We need the port elevator for a 7 kg survey drone with a foam tailplane.

Take the hinge line as datum: x outboard from the elevator's inner end, y aft, z up. The tailplane's cut-out runs from x −1 to 187, with its front edge 1 mm ahead of the hinge line. At that line the tailplane is 13 mm thick inboard and 12 mm outboard, and its surfaces run on to a trailing edge at y 47. The elevator must continue them.

Two pin hinges, 3 mm thick, sit at x 20 and x 160 and reach 18 mm aft. A control horn goes in from below at x 43. Its blade is 2 mm thick, from y 11 to 24, and reaches 4 mm above the hinge line. Its foot is 10 mm wide, from y 9 to 27, with its top 3.5 mm below the hinge line. From the foot its arm slopes down and forward, to a pivot 15 mm below the hinge line.

Travel is 25° up and down, and air loads reach 0.04 N·m about the hinge. Lightness matters this far aft. Output: 400 a year.

Air loads are tiny and mass at the tail is costly, so the elevator is solid moulded foam that carries on the tailplane's section. Its trailing edge is 3 mm thick, because foam beads don't fill anything thinner.

It is 186 mm long, which leaves 1 mm at each end. The nose stands 1 mm behind the hinge line and is 3 mm high. From there both faces slope back at 35° from the vertical. Travel is 25°, so the upper and lower edges still stay clear of the tailplane at full deflection.

The hinges lie in slots 3.1 mm wide, and the horn in a shallow seat for its foot with a 2.1 mm slot for its blade. Around each hinge's knuckle a 6 mm gap is cut. All of these are open from below, so one side of the mould can form them, and hinges and horn are simply laid in with glue.

CAD program (build123d, mm):

```python
"""Port elevator, drawn in its place on the aircraft: the brief's datum lies at x 62, y 819, z 116."""

import math
from collections import namedtuple
from functools import cache
from build123d import *

PORT = 1
CUT = Mode.SUBTRACT
GLUE = 0.1
EDGE = 3  # the thinnest trailing edge that foam fills
TAIL_Z = 116
TAILPLANE = [(x, front, TAIL_Z, back, TAIL_Z, thick, 0) for x, front, back, thick in
             ((-2, 660, 870, 25), (30, 668, 869, 24), (42, 684, 867, 21), (60, 691, 866, 20), (160, 711, 866, 17), (272, 733, 866, 14), (295, 744, 866, 12), (305, 775, 865, 6))]
Flap = namedtuple("Flap", "frame length hinges horn droop rise")
ELEVATOR = Flap(Location((62, 819, TAIL_Z)), 186, (20, 160), 43, 0, -3)
FLAP_GAP, BEVEL, HINGE_D, HINGE_LEG = 1, 35, 3, 18
ARM_T = 2


def block(x, y, z):
    return Solid.make_box(x[1] - x[0], y[1] - y[0], z[1] - z[0], Plane((x[0], y[0], z[0])))


def about(middle, size):
    return middle - size / 2, middle + size / 2


def outline(points, radius=0):
    with BuildSketch() as sketch:
        with BuildLine():
            Polyline(*points, close=True)
        make_face()
        if radius:
            fillet(sketch.vertices(), radius)
    return sketch.sketch


def prism(plane, shape, span, draft=0):
    with BuildPart() as part:
        with BuildSketch(plane.offset(span[0])):
            add(shape)
        extrude(amount=span[1] - span[0], taper=draft)
    return part.part.solid()


def handed(shape, side):
    return shape if side == PORT else shape.mirror(Plane.YZ)


def between(rows, count):
    """Rows at even steps, on curves that pass through the given ones and never overshoot them."""
    steps = [math.hypot(b[0] - a[0], max(abs(v - u) for u, v in zip(a[1:], b[1:]))) for a, b in zip(rows, rows[1:])]
    rates = [[(v - u) / h for u, v in zip(a, b)] for a, b, h in zip(rows, rows[1:], steps)]
    slopes = [rates[0], *([2 * p * q / (p + q) if p * q > 0 else 0 for p, q in zip(a, b)] for a, b in zip(rates, rates[1:])), rates[-1]]
    out = []
    for i in range(count):
        s, k = i * sum(steps) / (count - 1), 0
        while k < len(steps) - 1 and s > steps[k]:
            s, k = s - steps[k], k + 1
        t, h = s / steps[k], steps[k]
        out.append([(1 + 2 * t) * (1 - t) ** 2 * a + t * (1 - t) ** 2 * h * p + t * t * (3 - 2 * t) * b + t * t * (t - 1) * h * q
                    for a, b, p, q in zip(rows[k], rows[k + 1], slopes[k], slopes[k + 1])])
    return out


def foil_point(row, s, face, edge=EDGE):
    """On a NACA four-digit section, s of the chord back; face: 1 above, -1 below, 0 the mean line."""
    x, y0, z0, y1, z1, thick, camber = row
    mean = (0.8 * s - s * s) / 0.16 if s < 0.4 else (0.2 + 0.8 * s - s * s) / 0.36
    half = 5 * thick * (0.2969 * math.sqrt(s) - 0.126 * s - 0.3516 * s ** 2 + 0.2843 * s ** 3 - 0.1036 * s ** 4) + edge / 2 * s
    return Vector(x, y0 + s * (y1 - y0), z0 + s * (z1 - z0) + camber * mean + face * half)


def foil(row, edge=EDGE, count=10):
    points = [foil_point(row, (k / count) ** 2, 1 if k < 0 else -1, edge) for k in range(-count, count + 1)]
    return Wire([Edge.make_spline(points, parameters=list(range(len(points)))), Edge.make_line(points[-1], points[0])])


def aerofoil(rows, count, edge=EDGE, points=10):
    return Solid.make_loft([foil(row, edge, points) for row in between(rows, count)])


@cache
def tailplane_skin():
    return aerofoil(TAILPLANE, 26)


def drooped(flap):
    return flap.frame * Rot(-flap.droop, 0, 0)


def hinge_slots(flap):
    slot = block(about(0, HINGE_D + GLUE), about(0, 2 * HINGE_LEG + 1), (-18, HINGE_D / 2 + GLUE / 2)) + block(about(0, 6), about(0, 6), (-18, 18))
    return [slot.moved(drooped(flap) * Pos(x, 0, 0)) for x in flap.hinges]


def flap_outside(flap, skin):
    back = FLAP_GAP + 24 * math.tan(math.radians(BEVEL))
    nose = [(FLAP_GAP, EDGE / 2), (back, 24 + EDGE / 2), (90, 24 + EDGE / 2)]
    return skin & prism(Plane.YZ, outline(nose + [(y, -z) for y, z in nose[::-1]]), (0, flap.length)).moved(flap.frame)


def flap_cores(flap):
    horn = block(about(0, 10.2), (-1, 27.1), (-18, -3.5)) + block(about(0, ARM_T + GLUE), (10.9, 24.1), (-18, 18))
    return [*hinge_slots(flap), horn.moved(drooped(flap) * Pos(flap.horn, 0, 0))]


side = PORT
outside = flap_outside(ELEVATOR, tailplane_skin())
hollows = flap_cores(ELEVATOR)
side = side

with BuildPart() as piece:
    add(outside)
    for hollow in hollows:
        add(hollow, mode=CUT)

result = handed(piece.part, side)
```
